Work held between a chuck and a tailstock turns on this point, in 60 degree centre holes to DIN 332, at up to 3,000 rpm. It takes 1,000 N of thrust and 300 N sideways at the tip.

Datum is the front face of the front ball bearing; positions run rearward into the housing. That bearing's inner ring is 10 mm in the bore, 15.1 mm outside and 8 mm wide, and must be a tight fit, to keep the spindle in. A rubber seal surrounds the ring, sunk 0.3 mm behind the front face; nothing may rub on it. A shim lies from 8 to 9 mm. The thrust bearing follows to 18 mm: its front race has a 10 mm bore and is 3.2 mm wide, its rear race an 11 mm bore that must stay clear. Needles run directly on the spindle, 8 mm across, from 24 to 32 mm. The housing's bore ends at 34 mm.

Thrust must enter through the inner ring. Abrasive dust reaches the point. Annual need: 3,000.

Needles run on this part and dust grinds at its tip, so it is bearing steel 100Cr6, hardened right through to 58 to 60 HRC. It is turned from both ends and its journals are ground between centres. The point is ground last, held by the journal, so that it runs true to the bearings.

The head is 15.5 mm across, just over the inner ring's 15.1 mm, so its shoulder covers the ring's whole face. It overhangs the seal by 0.2 mm all round, but the seal is sunk 0.3 mm, so the shoulder loads the ring and not the seal. It has 8.5 mm of cylinder and a 12.9 mm cone with a 0.6 mm flat at the tip.

Diameters fall toward the tail so that every bearing goes on from behind. The 10.004 mm journal, 14 mm long, grips the ball bearing and the front race. A 2 mm cone leads down to 7.997 mm for the needles, ending at 32.5 mm, clear of the housing.

An undercut 1 mm wide lets the wheel reach the shoulder. At 9.2 mm it is the weakest section: 300 x 21.9 / 76.4 = 86 MPa.

The model, in OpenSCAD:

```openscad
// Point spindle.

$fn = 96;

INNER_TIGHT = 0.004;
RACEWAY_UNDER = 0.003;
EDGE = 0.5;  // broken edges
CENTRE_HOLE_D = 3.5;  // 60 degrees, for the lathe and the grinder
CENTRE_HOLE_L = 3;
POINT_D = 15.5;  // for DIN 332 centre holes
POINT_L = 8.5;
POINT_ANGLE = 60;
POINT_FLAT = 0.6;  // the smallest tip that the grinder leaves
CONE_L = (POINT_D - POINT_FLAT) / 2 / tan(POINT_ANGLE / 2);
BEARING_BORE = 10;
NEEDLE_BORE = 8;
NEEDLE_L = 8;
NEEDLE_Z = 24;
SPINDLE_D = BEARING_BORE + INNER_TIGHT;
RACEWAY_D = NEEDLE_BORE - RACEWAY_UNDER;
SPINDLE_JOURNAL_L = 14;
SPINDLE_LEAD = 2;
UNDERCUT_D = 9.2;
UNDERCUT_W = 1;
SPINDLE_TAIL_Z = NEEDLE_Z + NEEDLE_L + EDGE;

module point_profile() {
    polygon([
        [0, -POINT_L - CONE_L],
        [POINT_FLAT / 2, -POINT_L - CONE_L],
        [POINT_D / 2, -POINT_L],
        [POINT_D / 2, 0],
        [0, 0]
    ]);
}

// Journal, lead and raceway, rooted in the point, with the centre hole in the tail.
module shaft_profile() {
    difference() {
        polygon([
            [0, -POINT_L / 2],
            [SPINDLE_D / 2, -POINT_L / 2],
            [SPINDLE_D / 2, SPINDLE_JOURNAL_L],
            [RACEWAY_D / 2, SPINDLE_JOURNAL_L + SPINDLE_LEAD],
            [RACEWAY_D / 2, SPINDLE_TAIL_Z - EDGE],
            [RACEWAY_D / 2 - EDGE, SPINDLE_TAIL_Z],
            [CENTRE_HOLE_D / 2, SPINDLE_TAIL_Z],
            [0, SPINDLE_TAIL_Z - CENTRE_HOLE_L]
        ]);
        // round-bottomed undercut at the shoulder
        translate([(UNDERCUT_D + UNDERCUT_W) / 2, UNDERCUT_W / 2])
            circle(d = UNDERCUT_W);
    }
}

rotate_extrude()
    union() {
        point_profile();
        shaft_profile();
    }
```
